Design the case of a muscle sensor that is strapped against the forearm inside a prosthetic socket. Take its skin face as z = 0 and its middle as the origin.

Three electrodes stand in a row along x at 12 mm pitch. Each has an 8 mm head on the skin side and a 4 mm stem that rises to z = 3, where it carries a circuit board of 32 × 15 × 1 mm. An O-ring, 4 mm inside with a 1 mm cord, goes under each head. A 1.2 mm lid closes the case, and the strap presses on the lid at z = 7.6. The lid has a tongue over each long side at x = 6, 1.9 mm wide and reaching down to z = 5.4. Wires leave under these tongues, up to 2.2 mm abreast and 1 mm thick.

The case drops through a window of 37.6 × 20.6 mm with 5.8 mm corners. Sweat must stay out of it. We use 400 a year.

The case sets the board's height, seals three stems and lets wires out, all in 6.4 mm, which is the strap's plane less the lid. I print it in PA12 powder; 400 small boxes a year don't call for a mould.

Outside it is 36 × 19 mm with 5 mm corners, which leaves 0.8 mm all round in the window. The walls and floor are 1.2 mm, so the board has 0.8 mm round it. Under the board stand three 8.6 mm bosses, 3.2 mm high, bored 4.25 for the stems. That is 0.2 mm more than the stems, because powder printing can leave a boss 0.2 mm short. If a 3 mm boss comes out so, the stem stops on the board first, the head stands off the case, and the cord is squeezed by 5% instead of a quarter, which is too little to count on against sweat. From 3.2 mm, even the short boss lets the head land on the case. A boss at full height leaves the stem 0.2 mm under the board, so the signal passes through the electrode's screw; I ask the board's designer for a 4 mm contact pad on top, under each screw's head.

Each boss has a groove in its skin face, 6.6 mm across and 0.75 deep, so the 1 mm cord is squeezed by a quarter. The long walls are notched 2.4 mm wide from z = 4.2, level with the board's top. Under the lid's tongues that leaves 1.2 mm for the wires and a bed of silicone. The skin-side edges are chamfered 0.8 mm so they don't dig in.

The model, in build123d:

```python
"""Sensor enclosure."""

from build123d import *

PLAY = 0.25  # on the diameter, round each electrode's stem
SENSOR = (36, 19, 6.4)
SENSOR_WALL = 1.2
SENSOR_BOARD_Z = 3.2  # the bosses' top, 0.2 above the stems: a boss printed short still lets the electrode's head land
SENSOR_SOCKET_X = 6
WIRE_NOTCH = (2.4, 4.2, 5.4)
ELECTRODE_PITCH = 12
ELECTRODE_STEM = 4
SEAL_GROOVE = (6.6, 0.75)
FLAT = (Align.CENTER, Align.CENTER, Align.MIN)
CUT = Mode.SUBTRACT


def slab(xs, ys, zs, mode=Mode.ADD):
    """A block between limits, at the current locations."""
    with Locations((sum(xs) / 2, sum(ys) / 2, sum(zs) / 2)):
        Box(abs(xs[1] - xs[0]), abs(ys[1] - ys[0]), abs(zs[1] - zs[0]), mode=mode)


def post(d, z0, z1, mode=Mode.ADD):
    """A cylinder on the local Z axis."""
    with Locations((0, 0, min(z0, z1))):
        Cylinder(d / 2, abs(z1 - z0), align=FLAT, mode=mode)


def bore(d, z0, z1):
    post(d, z0, z1, CUT)


def across(width):
    return -width / 2, width / 2


def rounded(place, length, width, radius):
    with BuildSketch(Plane(place)) as sketch:
        RectangleRounded(length, width, radius)
    return sketch.sketch


def electrode_places():
    return [Pos(k * ELECTRODE_PITCH, 0, 0) for k in (-1, 0, 1)]


with BuildPart() as case:
    extrude(rounded(Location(), *SENSOR[:2], 5), SENSOR[2])
    chamfer(case.edges().group_by(Axis.Z)[0], 0.8)
    extrude(rounded(Pos(0, 0, SENSOR_WALL), SENSOR[0] - 2 * SENSOR_WALL, SENSOR[1] - 2 * SENSOR_WALL, 3.8), SENSOR[2], mode=CUT)
    with Locations(*electrode_places()):
        post(SEAL_GROOVE[0] + 2, 0, SENSOR_BOARD_Z)
        bore(ELECTRODE_STEM + PLAY, 0, SENSOR_BOARD_Z)
        bore(SEAL_GROOVE[0], 0, SEAL_GROOVE[1])
    with Locations((SENSOR_SOCKET_X, 0)):  # the wires are bedded in silicone here, under the cover's tongues
        slab(across(WIRE_NOTCH[0]), across(30), (WIRE_NOTCH[1], SENSOR[2]), CUT)

result = case.part
```
